Cover for the encoder at the rear of a servo motor, in dust and splashing water (IP55). Datum: open face z = 0, z rearward, top +y.

- Rear bracket: round pilot 53.92 across, reaching in 1.6, with a gasket round it; M3 threads at radius 30.8, at 60° from +x and every 90°.
- Inside: a fixed ring 48 across up to z = 4.1 and 46 across up to 9.1; then a board 48.6 across with a flat 22 from the axis at the top; parts on it reach z = 22.
- Cable clamp on top, 23.6 x 11, centred at z = 6.6, held by M2.5 screws at x = ±8.2. The 5 mm cable's grommet needs a 7 mm hole and a flat seat.
- Outside, the bracket is 60 square; M5 screws at radius 35 in the corners are driven past the cap.
- It may end anywhere up to z = 45.
- 60,000 a year.

A closed box with walls about 3 mm thick at this volume is a die casting, here A380, 32.1 long. Draft is 0.85° outside and 1.5° inside. Only the face, the 54 mm pilot bore, the holes and the clamp's seat are machined.

The M5 screws claim the corners, so grooves run the whole length and the four cap screws stand beside them. Their heads drop into notches 6 deep, one at a corner of each side, and 2.5 mm of metal separates each notch from the inside.

The drafted top is not parallel to the axis, so the clamp gets a seat milled flat at 29.6. The wall there is too thin for a blind M2.5 thread. Two ribs reach down to 23 from the axis and leave 0.8 mm under the drill tips, so no water enters by the threads. They start at z = 4.4, clear of the 48 mm ring.

The part in CadQuery (millimetres):

```python
"""Encoder cap."""

import math
import cadquery as cq

SIDE = 60
LENGTH = 124.5
BRACKET_AT = 87
RELIEF_R, LOBE_R = 5.25, 3  # corner grooves that clear M5 socket heads, and their edges
SEAM = 0.3  # edge break at the joints of the housing
LEAD_IN = 0.4
STOCK = 0.5  # machining stock on the casting
LOBE_CIRCLE_R = 30.8  # the cap screws take every second one of the eight lobes
CAP_ANGLE = 60
M3_CLEAR = 3.4
PITCH = {2: 0.4, 2.5: 0.45, 3: 0.5, 4: 0.7}
BOLT_R = 35
LEAD_WAY_R = 2.2
BRACKET_T = 5
CAP_PILOT_D, CAP_PILOT_H = 54, 2
GASKET_GAP = 0.4
CAP_AT = BRACKET_AT + BRACKET_T + GASKET_GAP
CAP_L = LENGTH - CAP_AT
CAP_DRAFT, CAP_END = 0.85, 2.5
CAP_ROOM_R, CAP_CORE_DRAFT = 26.75, 1.5
NOTCH_X, NOTCH_Y, NOTCH_R, NOTCH_DEPTH = 11.9, 22.6, 3, 6
CLAMP_SEAT = 29.6  # milled flat, from the axis
CABLE_HOLE = 7
RIB_W, RIB_Y, RIB_START, CLAMP_THREAD = 5, 23, 4.4, 4.5  # ribs keep the clamp's threads blind
CLAMP_AT = 99
CLAMP_W = 23.6
CLAMP_L = 11
CLAMP_SCREW_X = 8.2


def polar(radius, angle):
    return radius * math.cos(math.radians(angle)), radius * math.sin(math.radians(angle))


def lean(depth, angle):
    """How far a face with this draft moves over this depth."""
    return depth * math.tan(math.radians(angle))


def half_section(*points):
    """A closed outline of (radius, z), to be revolved about z."""
    return cq.Workplane("XZ").polyline(points).close()


def tapped_hole(d, thread):
    """The room of a blind tapped hole that runs from z = 0 down."""
    core, deep = (d - PITCH[d]) / 2, thread + 2 * PITCH[d]
    return half_section(
        (0, 1), (d / 2, 1), (d / 2, -thread), (core, -thread), (core, -deep), (0, -deep - lean(core, 20))
    ).revolve(360, (0, 0, 0), (0, 1, 0))


def body_outline():
    """The section that flange, frame, bracket and cap share."""
    wall = polar(BOLT_R, 45)[0] - RELIEF_R
    inside = SIDE / 2 - 1
    return (
        cq.Sketch()
        .rect(SIDE, SIDE)
        .rarray(SIDE, SIDE, 2, 2)
        .rect(SIDE - 2 * wall, SIDE - 2 * wall, mode="s")
        .reset()
        .vertices(cq.selectors.BoxSelector((-inside, -inside, -1), (inside, inside, 1)))
        .fillet(RELIEF_R)
        .reset()
        .vertices(">X or <X or >Y or <Y")
        .fillet(LOBE_R)
        .reset()
    )


def cap_notches(grown):
    """A notch for a screw's head at one corner of each side, or the same with its wall."""
    outline = cq.Sketch().rect(15, 15).vertices().fillet(NOTCH_R + grown).reset()
    corner = (NOTCH_X - grown + 7.5, NOTCH_Y - grown + 7.5, CAP_L - NOTCH_DEPTH - grown)
    notch = cq.Workplane("XY", origin=corner).placeSketch(outline).extrude(NOTCH_DEPTH + grown, taper=-2)
    notches = notch
    for angle in (90, 180, 270):
        notches = notches.union(notch.rotate((0, 0, 0), (0, 0, 1), angle))
    return notches


def cap_room():
    deep = STOCK + CAP_L - CAP_END
    cone = cq.Solid.makeCone(
        CAP_ROOM_R, CAP_ROOM_R - lean(deep, CAP_CORE_DRAFT), deep, pnt=cq.Vector(0, 0, -STOCK)
    )
    rib_outlines = (
        cq.Sketch()
        .push([(-CLAMP_SCREW_X, RIB_Y + SIDE / 8), (CLAMP_SCREW_X, RIB_Y + SIDE / 8)])
        .rect(RIB_W, SIDE / 4)
        .reset()
        .vertices()
        .fillet(1)
        .reset()
    )
    ribs = (
        cq.Workplane("XY", origin=(0, 0, RIB_START))
        .placeSketch(rib_outlines)
        .extrude(CAP_L - RIB_START, taper=-CAP_DRAFT)
    )
    return cq.Workplane(obj=cone).faces(">Z").edges().fillet(1).cut(cap_notches(CAP_END)).cut(ribs)


def cap_casting():
    return (
        cq.Workplane("XY", origin=(0, 0, -STOCK))
        .placeSketch(body_outline())
        .extrude(STOCK + CAP_L - SEAM, taper=CAP_DRAFT)
        .faces(">Z")
        .wires()
        .toPending()
        .extrude(SEAM, taper=45)
        .cut(cap_room())
        .cut(cap_notches(0))
    )


bore_r = CAP_PILOT_D / 2
pilot = half_section(
    (0, -1), (SIDE, -1), (SIDE, 0), (bore_r + LEAD_IN, 0), (bore_r, LEAD_IN),
    (bore_r, CAP_PILOT_H + 0.5), (0, CAP_PILOT_H + 0.5),
).revolve(360, (0, 0, 0), (0, 1, 0))
screw_holes = (
    cq.Workplane("XY")
    .polarArray(LOBE_CIRCLE_R, CAP_ANGLE, 360, 4)
    .circle(M3_CLEAR / 2)
    .extrude(CAP_L - NOTCH_DEPTH)
)
cap = cap_casting().cut(pilot).cut(screw_holes)

# seat, cable hole and two M2.5 for the clamp
seat = cq.Plane(origin=(0, CLAMP_SEAT, CLAMP_AT - CAP_AT), xDir=(1, 0, 0), normal=(0, 1, 0))
flat = (
    cq.Workplane(seat)
    .center(0, CLAMP_L / 2)
    .rect(CLAMP_W + 0.4, 2 * CLAMP_L + 0.4)
    .extrude(1)
    .edges("|Y")
    .fillet(LEAD_WAY_R)
)
cable_hole = cq.Workplane(seat).circle(CABLE_HOLE / 2).extrude(-6)
cap = cap.cut(flat).cut(cable_hole)
clamp_hole = tapped_hole(2.5, CLAMP_THREAD).rotate((0, 0, 0), (1, 0, 0), -90)
for x in (-CLAMP_SCREW_X, CLAMP_SCREW_X):
    cap = cap.cut(clamp_hole.translate((x, CLAMP_SEAT, CLAMP_AT - CAP_AT)))

result = cap
```
